- Joins a vertical spindle to the back plate of a 160 mm chuck that turns glass containers for run-out measurement.
- Datum: spindle axis and deck top.
- Spindle: flange 54 mm across, its face 7.5 mm above the deck, with four M6 threads on a 41 mm circle. A 24.99 mm nose rises 8 mm from it.
- Fixed neck round the flange: 60 mm outside, 7 mm high. It keeps spilt water out of the bearings and must not be touched.
- Back plate: seats 14.5 mm above the deck; bore 100 mm, six M5 clearance holes on a 180 mm circle. The fitter taps it true with the chuck already on it, then tightens.
- A loose 39.7 mm cup stands in the middle, 18.5 mm above the deck.
- Load: 10 kg of chuck and plate, a 30 N container, 4.7 N m at the drive's peak.
- The measured mouth is up to 317 mm above the back plate's seat.
- Wiped with alcohol; 100 a year.

Any tilt here grows on its way up: 0.01 mm out of parallel across 200 mm moves the mouth by 317/200 × 0.01 = 0.016 mm. The platter is turned from C45: bore, spigot, upper face and rim in one chucking, then the back and its recess, whose floor must come out parallel to the upper face. Blackening hardly changes the fits.

- **Bore:** 25 mm, 0.01 mm over the spindle's nose.
- **Spigot:** 99.85 mm in the back plate's 100 mm bore, so the chuck can be tapped 0.075 mm either way.
- **Rim:** 200 mm. The M5 threads on 180 mm lie outside the chuck, where a key reaches their screws during truing, and keep 7.5 mm of metal outside them.
- **Recess below:** 61 mm across and 3 mm deep. The neck rises 2.5 mm into it with 0.5 mm of air all round, so water has to climb over the neck to get in.
- **M6 heads:** sunk 6.5 mm, which puts them 0.5 mm below the face that carries the cup.

The model, in build123d:

```python
"""Platter. Origin on the spindle's axis, at the underside of the rim, 4.5 mm above the deck."""

from math import cos, radians, sin
from build123d import *

CLEARANCE = {3: 3.4, 4: 4.5, 5: 5.5, 6: 6.6, 8: 9}
COUNTERBORE = {3: (6.5, 4.5), 4: (7.5, 4.5), 5: (9.5, 5.5), 6: (11, 6.5), 8: (15, 8.5)}
EDGE = 0.5
NECK_D = 60
DISC_D = 200
PLATTER_T = 10
DISC_PCD = 180
DISC_SPIGOT_D, DISC_SPIGOT_H, TRUING_PLAY = 100, 4, 0.15  # the chuck is tapped true before the back plate's screws are tightened
LABYRINTH_H, LABYRINTH_GAP = 3, 0.5  # the neck stands still, and rises into a recess in the platter
NOSE_D = 25
NOSE_PCD = 41
UP = (0, 0, 1)
UNDER = (Align.CENTER, Align.CENTER, Align.MAX)


def facing(way, *points):
    """Places on a face that looks that way."""
    return [Plane(point, (0, 1, 0) if way[0] else (1, 0, 0), way).location for point in points]


def level(z, points, way=UP):
    """Places of a plan pattern at one height."""
    return facing(way, *[(x, y, z) for x, y in points])


def circle_of(pcd, count, start=0):
    return [(pcd / 2 * cos(radians(start + 360 * k / count)), pcd / 2 * sin(radians(start + 360 * k / count))) for k in range(count)]


def drill(places, diameter, depth):
    with Locations(*places):
        Cylinder(diameter / 2, depth, align=UNDER, mode=Mode.SUBTRACT)


def counterbore(places, size, depth):
    drill(places, CLEARANCE[size], depth)
    drill(places, *COUNTERBORE[size])


def turned(*corners):
    """Half section about Z from (diameter, z) corners; a third number chamfers that corner."""
    with BuildSketch(Plane.XZ) as section:
        Polygon(*[(c[0] / 2, c[1]) for c in corners], align=None)
        for d, z, size in (c for c in corners if len(c) == 3):
            chamfer(section.vertices().sort_by_distance((d / 2, z, 0))[0], size)
    return section.sketch


spigot, top, recess = DISC_SPIGOT_D - TRUING_PLAY, PLATTER_T + DISC_SPIGOT_H, NECK_D + 2 * LABYRINTH_GAP
with BuildPart() as platter:
    revolve(turned((NOSE_D, LABYRINTH_H, EDGE), (recess, LABYRINTH_H), (recess, 0, 0.3), (DISC_D, 0, 0.3), (DISC_D, PLATTER_T, 0.3),
                   (spigot, PLATTER_T), (spigot, top, EDGE), (NOSE_D, top)))
    counterbore(level(top, circle_of(NOSE_PCD, 4, 45)), 6, top)
    drill(level(PLATTER_T, circle_of(DISC_PCD, 6)), 5, PLATTER_T)

result = platter.part
```
